Current for one set of plates in a wafer boat enters through this part, which a furnace electrode plugs into from outside. Taking as datum the point midway between two plate ears 51.5 mm apart, at their tips and half-way up their 35 mm height, and looking outward, the electrode lies 13.5 mm left and 2 mm down, needs a 6.5 mm bore at least 20 mm deep and may arrive 8 mm off line; a third ear, 2.5 ±0.01 mm thick and equally high, stands midway and ends 22 mm behind the tips; and two 8 mm rods cross 10 and 32 mm behind them, 7.5 mm up, each pulling 150 N to clamp all three ears. With 1,000 made a year, it meets vacuum, silane, ammonia plasma, 20 to 550 °C and hydrofluoric acid, and metal is barred.

Two contacts have to share one block: a socket for the electrode and a grip on the middle ear. It is milled from purified graphite, which conducts and bears the acid, and its 51.5 mm width fills the space between the outer ears.

The ear enters a sawn slot 2.51 ±0.015 mm wide, with ears picked for 0 to 0.02 mm of play. The slot runs past both rods and stops 5 mm from the outer face. The cheeks hinge on that web, so the rods can bend them shut on the ear; solid graphite at a rod would hold them apart.

A 27 mm funnel at 120° leads into the bore and leaves it straight for 24 mm. The funnel breaks 1.25 mm out of the block's side. I accept the thin edge, because that side still catches a 6.5 mm electrode 12.25 − 3.25 = 9 mm off line. A 3 mm vent runs through to the back, so the electrode shuts in no gas. Between bore and rod hole 2 mm remains.

The part in build123d (millimetres):

```python
"""Upper electrode block. The origin is its middle, 21 mm behind the brief's datum; +y points outward and +z up."""

from math import radians, tan
from build123d import *

PLATE_T = 2.5
GAP = 11
PITCH = PLATE_T + GAP
EDGE = 10
EAR_H = 35
ROW_STEP = 105
LOWER, UPPER = EAR_H / 2, EAR_H / 2 + ROW_STEP  # middles of the two rows of ears
ROD_STEP = 22
ROD_HOLE = 8.4
BLOCK_L = ROD_STEP + 2 * EDGE
SMALL_R = 2
BLOCK_W, WIDE_W, FOOT_W = (n * PITCH - PLATE_T for n in (2, 4, 6))
ROD_Z = {LOWER: EDGE - EAR_H / 2, UPPER: EAR_H / 2 - EDGE}
SLOT_W = PLATE_T + 0.01  # plates are picked for 0 to 0.02 of play; the rods bend the slot shut, with 30 N or more on its ear
SLOT_WEB = 5  # an electrode block's cheeks hinge on this web, beyond both rods, and clamp their ear
FUNNEL_D, FUNNEL_ANGLE, SOCKET_D, SOCKET_L, VENT_D = 27, 120, 6.5, 30, 3  # for the furnace's electrode
SOCKET_Z, DRILL_POINT = {LOWER: 2, UPPER: -2}, 140


def block(width, radius, row):
    """A rounded bar along x, with holes for the two rods."""
    with BuildPart() as piece:
        with BuildSketch(Plane.YZ):
            RectangleRounded(BLOCK_L, EAR_H, radius)
            with Locations((0, ROD_Z[row])), GridLocations(ROD_STEP, 0, 2, 1):
                Circle(ROD_HOLE / 2, mode=Mode.SUBTRACT)
        extrude(amount=width / 2, both=True)
    return piece.part


row = UPPER

bore, vent = SOCKET_D / 2, VENT_D / 2
funnel = (FUNNEL_D / 2 - bore) / tan(radians(FUNNEL_ANGLE / 2))
point = (bore - vent) / tan(radians(DRILL_POINT / 2))
mouth = (-PITCH, BLOCK_L / 2, SOCKET_Z[row])
with BuildPart() as piece:
    add(block(WIDE_W, SMALL_R, row))
    with BuildSketch(Plane(mouth, x_dir=(1, 0, 0))):
        Polygon((0, 0), (0, -BLOCK_L), (vent, -BLOCK_L), (vent, -SOCKET_L - point), (bore, -SOCKET_L), (bore, -funnel), (FUNNEL_D / 2, 0), align=None)
    revolve(axis=Axis(mouth, (0, 1, 0)), mode=Mode.SUBTRACT)
    with Locations((0, -SLOT_WEB, 0)):
        Box(SLOT_W, BLOCK_L, EAR_H, mode=Mode.SUBTRACT)

result = piece.part
```
